The lower arm joins shoulder and elbow of a press tending robot. Measured from the shoulder axis and the mid-plane, a drive gear bolts to a face 110 mm left: 42 mm pilot, eight M10 screws and two 10 mm dowels on a 56 mm circle, dowels fore and aft. A ball bearing, 125 mm outside and 13 wide, sits flush in a face 110 mm right. The elbow axis is 705 mm up; 30 mm pins enter 25 mm deep from faces 80 mm to each side, held by M12 screws. Gear cases stand 118 mm out below, the elbow's ears 83 mm out above. A crank, 60 to 86 mm right, points backwards and swings 65° up and 60° down; its 80 mm hub passes the right side. A 20 mm harness runs up inside, in a clamp on the rear wall, 435 mm up, whose two M6 screws pass 2 and 42 mm left. An M6 earth screw sits inside the front wall, 188 mm up and 42 mm right. A buffer rail on the front, 488 mm up, has two M6 screws 90 mm apart; on the back, 532 mm up and 44 mm right, an M6 buffer stops the crank's rod. The drive's peak is 2,000 N m, and the elbow may then give 0.5 mm. We need 1,500 yearly.

Stiffness decides here, so I choose a closed box in ductile iron; aluminium would bend more than twice as far. The box is about 134 mm deep and 178 mm wide at 250 mm up, with 7 mm walls, and narrows to a neck that fits between the elbow's ears.

The crank needs a window in the rear wall, up to 235 mm above the shoulder. That is the weakest section: about 25 MPa at 2,000 N m. The elbow gives about 0.3 mm.

It is sand cast on its side, with a core for the harness room and 1.5° of draft to both sides of the mid-plane. Round cheeks of 83 mm radius carry the gear and the bearing, with 20 mm of iron round the bearing. At 89 mm they would stand 3 mm out past the box's front, and the pattern would catch in the sand; behind, the core's print fills the gap from cheek to cheek. The rod buffer's pad stands about 1 mm out past the box's back, so it runs on to the mid-plane. The outside pads narrow by at least 1.5° away from that plane, and their faces are milled flat, from an allowance that takes the draft. The 42 mm pilot centres the gear, so both dowel holes are short radial slots, which can't fight it. Both ends are bored in one set-up from each side, to keep shoulder and elbow parallel. A slot at the top lets the harness out.

The model, in build123d:

```python
"""Lower arm."""

import math
from collections import namedtuple
from build123d import *

Seat = namedtuple("Seat", "name side level points steps")  # steps: (diameter, depth)
Tapped = namedtuple("Tapped", "name side level points d depth through pitch", defaults=(False, None))
Drilled = namedtuple("Drilled", "name side level points d depth sink", defaults=(None,))  # sink: (diameter, depth)
Reamed = namedtuple("Reamed", "name side level points d depth")
Slotted = namedtuple("Slotted", "name side level points d depth toward through", defaults=(False,))  # for dowels; toward: the hole or pilot that places the piece


def polar(r, angle, about=(0, 0)):
    return about[0] + r * math.cos(math.radians(angle)), about[1] + r * math.sin(math.radians(angle))


def circle_of(count, d, first=0, about=(0, 0)):
    return [polar(d / 2, first + 360 * k / count, about) for k in range(count)]


def both(points):
    """The points and their mirror images about the first axis."""
    return [(a, way * b) for a, b in points for way in (1, -1)]


def oblong(a0, a1, b0, b1, r):
    return [(a0 + r, b0 + r, r), (a1 - r, b0 + r, r), (a1 - r, b1 - r, r), (a0 + r, b1 - r, r)]


def heading(start, end):
    return math.degrees(math.atan2(end[1] - start[1], end[0] - start[0]))


LOWER_ARM = 705
SLOT_PLAY = 0.025
SLOT_ROOM = 0.5
LEAD_IN = 0.5
DRAFT = 1.5
COARSE = {3: 0.5, 4: 0.7, 5: 0.8, 6: 1, 8: 1.25, 10: 1.5, 12: 1.75, 16: 2, 20: 2.5}
CLEAR = {3: 3.4, 4: 4.5, 5: 5.5, 6: 6.6, 8: 9, 10: 11, 12: 13.5, 16: 18.5}
TAP_RUN_OUT = 2.5  # pitches of drilled hole under a thread
MIDDLE = [(0, 0)]
MARK_H = 1.5
HUB_CIRCLE = 56
HUB_PILOT = 42
HUB_SCREWS, HUB_DOWELS = both(circle_of(10, HUB_CIRCLE)[1:5]), circle_of(2, HUB_CIRCLE)
HUB_DOWEL_SLOT = (10, 17, *MIDDLE)  # radial in the arm and the crank, which the pilot centres; blind, so the dowels are captive
CLAMP_SCREWS = [(0, -20), (0, 20)]
EARTH_BOSS_R = 11
ARM_ROWS = [(0, -84, 86, -105, 105, 14), (70, -68, 88, -105, 105, 16), (150, -50, 88, -100, 100, 18), (250, -46, 88, -89, 89, 20),
            (460, -46, 86, -82, 82, 20), (520, -45, 72, -79, 79, 20), (610, -42, 46, -76, 76, 18), (LOWER_ARM, -41, 41, -76, 76, 18)]
ARM_WALL = 7
ARM_FLANK, ARM_FLANK_Y = [(x, z, 16) for x, z in ((-18, 300), (58, 300), (58, 470), (34, 528), (-18, 528))], (74, 84)  # flat sides that step in to the neck
CHEEK_R, CHEEK_FACE, CHEEK_GAP, CRANK_WINDOW = 83, 110, (-88, 80), 235  # the cheeks stay behind the box's front, so that the pattern draws
HEAD_R, HEAD_FACE, CABLE_SLOT = 45, 80, (590, 22)
ARM_CLAMP_AT = (22, 435)
ARM_CLAMP_PAD = (-48, -34)
ARM_EARTH_AT, ARM_EARTH_PAD = (-42, 188), (84, 69)  # inside the front wall, behind the crank's window
ARM_BUFFER_AT = (87, 488)
ARM_BUFFER_SCREWS = [(-45, 0), (45, 0)]
ROD_BUFFER_AT = (-44, 532)
ROD_BUFFER_PAD = (-46, -33)
ARM_HOLES = [
    Seat("gear pilot", "+Y", CHEEK_FACE, MIDDLE, [(HUB_PILOT, 5), (34, 30)]),
    Tapped("hub screws", "+Y", CHEEK_FACE, HUB_SCREWS, 10, 30, True),
    Slotted("hub dowels", "+Y", CHEEK_FACE, HUB_DOWELS, *HUB_DOWEL_SLOT),
    Seat("support bearing", "-Y", -CHEEK_FACE, MIDDLE, [(125, 13), (118, 22)]),
    *(feature for side, way in (("+Y", 1), ("-Y", -1)) for feature in (
        Seat("elbow pin", side, way * HEAD_FACE, [(0, LOWER_ARM)], [(30, 25)]),
        Tapped("elbow screw", side, way * 55, [(0, LOWER_ARM)], 12, 33, True))),
    Drilled("cable clamp", "-X", ARM_CLAMP_PAD[0], [(ARM_CLAMP_AT[0] + y, ARM_CLAMP_AT[1]) for _, y in CLAMP_SCREWS], CLEAR[6], 14),
    Tapped("buffer", "+X", ARM_BUFFER_AT[0], [(y, ARM_BUFFER_AT[1]) for y, _ in ARM_BUFFER_SCREWS], 6, 16, True),
    Tapped("rod buffer", "-X", ROD_BUFFER_PAD[0], [ROD_BUFFER_AT], 6, 13, True),
    Tapped("earth screw", "-X", ARM_EARTH_PAD[1], [ARM_EARTH_AT], 6, 10),
]
SIDES = {"+X": (1, 0, 0), "-X": (-1, 0, 0), "+Y": (0, 1, 0), "-Y": (0, -1, 0), "+Z": (0, 0, 1), "-Z": (0, 0, -1)}


def plane(side, level=0):
    normal = SIDES[side]
    return Plane([abs(n) * level for n in normal], x_dir=(0, 1, 0) if side[1] == "X" else (1, 0, 0), z_dir=normal)


def seen_from(side, points):
    """Points or circles as they lie in the plane of that side."""
    return [(p[0], -p[1], *p[2:]) for p in points[::-1]] if side in ("-Z", "+Y", "-X") else list(points)


def at(side, level=0, point=(0, 0), spin=0):
    return plane(side, level).location * Pos(*seen_from(side, [point])[0]) * Rot(0, 0, spin)


def outline(circles, grow=0):
    """The sketch inside a belt laid round the circles."""
    circles = [(a, b, r + grow) for a, b, r in circles]
    with BuildSketch(mode=Mode.PRIVATE) as sketch:
        if len(circles) == 1:
            with Locations(circles[0][:2]):
                Circle(circles[0][2])
        else:
            pairs = list(zip(circles, circles[1:] + circles[:1]))
            normals = [math.degrees(math.atan2(q[1] - p[1], q[0] - p[0]) - math.acos((p[2] - q[2]) / math.dist(p[:2], q[:2]))) for p, q in pairs]
            with BuildLine():
                for (p, q), before, after in zip(pairs, normals[-1:] + normals, normals):
                    wrap = (after - before) % 360 if p[2] > 0 else -((before - after) % 360)
                    ThreePointArc(*(polar(p[2], before + wrap * part, p) for part in (0, 0.5, 1)))
                    Line(polar(p[2], after, p), polar(q[2], after, q))
            make_face()
    return sketch.sketch


def slab(side, start, end, circles, draft=0, edge=0, grow=0, mode=Mode.ADD):
    """An outline drawn out from one level to another, with draft and a rounded far edge."""
    with BuildPart(mode=Mode.PRIVATE) as block:
        extrude(outline(seen_from(side, circles), grow), abs(end - start), taper=draft)
        if edge:
            fillet(block.faces().sort_by(Axis.Z)[-1].edges(), edge)
    add(block.part.moved(plane(side, start).location), mode=mode)


def spun(section, side="+Z", round_at=(), mode=Mode.ADD):
    """A section of (r, z) revolved about the axis of that side; round_at lists (corner, radius)."""
    axis = plane(side)
    with BuildSketch(Plane(axis.origin, x_dir=axis.x_dir, z_dir=-axis.y_dir), mode=Mode.PRIVATE) as sketch:
        with BuildLine():
            Polyline(*section, close=True)
        make_face()
        for corner, radius in round_at:
            fillet(sketch.vertices().sort_by_distance((*corner, 0))[0], radius)
    revolve(sketch.sketch, Axis(axis.origin, axis.z_dir), mode=mode)


def has_lead_in(d, top, depth):
    return depth - top > 2.5 and top < max(60, d)


def hole_section(feature):
    """(r, depth) down the wall of a machined hole."""
    if isinstance(feature, Seat):
        wall, top = [], 0
        for d, depth in feature.steps:
            wall += [(d / 2 + LEAD_IN, top), (d / 2, top + LEAD_IN)] if has_lead_in(d, top, depth) else [(d / 2, top)]
            wall.append((d / 2, top := depth))
        return wall
    wall = [(feature.d / 2, 0), (feature.d / 2, feature.depth)]
    if isinstance(feature, Tapped) and not feature.through:
        pitch = feature.pitch or COARSE[feature.d]
        wall += [((feature.d - pitch) / 2, feature.depth + run_out) for run_out in (0, TAP_RUN_OUT * pitch)]
    if isinstance(feature, Reamed):
        wall += [(feature.d / 2 - 0.1, feature.depth + run_out) for run_out in (0, 1)]
    if isinstance(feature, Drilled) and feature.sink:
        wall[:1] = [(feature.sink[0] / 2, 0), (feature.sink[0] / 2, feature.sink[1]), (feature.d / 2, feature.sink[1])]
    return wall


def slot_outlines(feature):
    return [[(*polar(way * SLOT_ROOM, heading(point, feature.toward), point), (feature.d + SLOT_PLAY) / 2) for way in (-1, 1)] for point in feature.points]


def machine(features):
    """Bores the seats, drills, taps and reams the holes, and mills the dowel slots."""
    for feature in features:
        if isinstance(feature, Slotted):
            for ends in slot_outlines(feature):
                slab(feature.side, feature.level - sum(SIDES[feature.side]) * feature.depth, feature.level, ends, mode=Mode.SUBTRACT)
            continue
        wall = [(r, -depth) for r, depth in hole_section(feature)]
        with BuildPart(mode=Mode.PRIVATE) as cutter:
            spun([(0, 0), *wall, (0, wall[-1][1])])
        add([cutter.part.moved(at(feature.side, feature.level, point)) for point in feature.points], mode=Mode.SUBTRACT)


def eased(rows, count=13):
    """Rows at even steps, on curves that pass through the given ones and never overshoot them."""
    rates = [[(v - u) / (b[0] - a[0]) for u, v in zip(a, b)] for a, b in zip(rows, rows[1:])]
    slopes = [rates[0], *([2 * p * q / (p + q) if p * q > 0 else 0 for p, q in zip(a, b)] for a, b in zip(rates, rates[1:])), rates[-1]]
    for step in range(count):
        level = rows[0][0] + (rows[-1][0] - rows[0][0]) * step / (count - 1)
        k = max(i for i in range(len(rates)) if rows[i][0] <= level)
        h = rows[k + 1][0] - rows[k][0]
        t = (level - rows[k][0]) / h
        yield [a + (b - a) * t * t * (3 - 2 * t) + h * t * (1 - t) * (p * (1 - t) - q * t) for a, b, p, q in zip(rows[k], rows[k + 1], slopes[k], slopes[k + 1])]


def flowing(along, rows, mode=Mode.ADD):
    """A cast body lofted along X or Z through rounded sections that have draft to both sides of the parting."""
    sections = []
    for level, low, high, right, left, r in eased(rows):
        parting = 0 if right < 0 < left else (right + left) / 2
        lean = [abs(y - parting) * math.tan(math.radians(DRAFT)) for y in (right, left)]
        across = Plane.XY.offset(level) if along == "Z" else Plane((level, 0, 0), x_dir=(0, 0, 1), z_dir=(-1, 0, 0))
        with BuildSketch(across, mode=Mode.PRIVATE) as sketch:
            Polygon((low, parting), (low + lean[0], right), (high - lean[0], right), (high, parting), (high - lean[1], left), (low + lean[1], left), align=None)
            fillet([v for v in sketch.vertices() if abs(v.Y - parting) > 1], r)
        sections.append(sketch.sketch)
    loft(sections, mode=mode)


def zero_rib(side, level, start, end):
    way = sum(SIDES[side])
    slab(side, level - 2 * way * MARK_H, level + way * MARK_H, [(*start, 2), (*end, 2)], 12)


def drawn_oblong(y0, y1, z0, z1, r):
    """An oblong pad that narrows by the draft to both sides of the mid-plane."""
    rise = max(-y0, y1) * math.tan(math.radians(DRAFT))
    a, b, c, d = oblong(y0, y1, z0, z1, r)
    return [a, (0, z0 + r - rise, r), b, c, (0, z1 - r + rise, r), d]


def cast_lower_arm():
    room = [(z, rear + ARM_WALL, front - ARM_WALL, right + ARM_WALL, left - ARM_WALL, r - 5) for z, rear, front, right, left, r in ARM_ROWS]
    room[0], room[-1] = (-1, *room[0][1:]), (LOWER_ARM - 30, *room[-1][1:])
    with BuildPart() as arm:
        flowing("Z", ARM_ROWS)
        for side, way in (("+Y", 1), ("-Y", -1)):
            slab(side, 0, way * HEAD_FACE, [(0, LOWER_ARM, HEAD_R)], DRAFT, edge=3)
            slab(side, *(way * y for y in ARM_FLANK_Y), ARM_FLANK, 30)
        # Outside pads, whose faces are milled flat; the rod buffer's runs on to the mid-plane
        slab("+X", 70, ARM_BUFFER_AT[0], drawn_oblong(-62, 62, ARM_BUFFER_AT[1] - 15, ARM_BUFFER_AT[1] + 15, 5))
        slab("+X", ROD_BUFFER_PAD[0], -20, [(*ROD_BUFFER_AT, 15), (0, ROD_BUFFER_AT[1], 16.5)])
        flowing("Z", room, Mode.SUBTRACT)
        # Window for the crank, and slot for the harness at the elbow
        slab("-X", 0, -CHEEK_R - 5, [(-68, -25, 20), (60, -25, 20), (42, CRANK_WINDOW - 20, 20), (-38, CRANK_WINDOW - 50, 50)], mode=Mode.SUBTRACT)
        slab("-X", 20, -HEAD_R - 5, [(0, CABLE_SLOT[0], CABLE_SLOT[1]), (0, LOWER_ARM + HEAD_R, CABLE_SLOT[1])], mode=Mode.SUBTRACT)
        # Cheeks on the shoulder axis
        slab("+Y", CHEEK_GAP[1], CHEEK_FACE, [(0, 0, CHEEK_R)], DRAFT, edge=4)
        slab("-Y", CHEEK_GAP[0], -CHEEK_FACE, [(0, 0, CHEEK_R)], DRAFT, edge=4)
        slab("+X", *ARM_CLAMP_PAD, drawn_oblong(ARM_CLAMP_AT[0] - 31, ARM_CLAMP_AT[0] + 31, ARM_CLAMP_AT[1] - 19, ARM_CLAMP_AT[1] + 19, 5))
        slab("+X", *ROD_BUFFER_PAD, [(*ROD_BUFFER_AT, 14)])
        slab("-X", *ARM_EARTH_PAD, [(*ARM_EARTH_AT, EARTH_BOSS_R)], 5)
        zero_rib("+Y", 99, (0, 152), (0, 170))
        zero_rib("+Y", 76, (0, 614), (0, 632))
    return arm.part


with BuildPart() as arm:
    add(cast_lower_arm())
    machine(ARM_HOLES)

result = arm.part
```
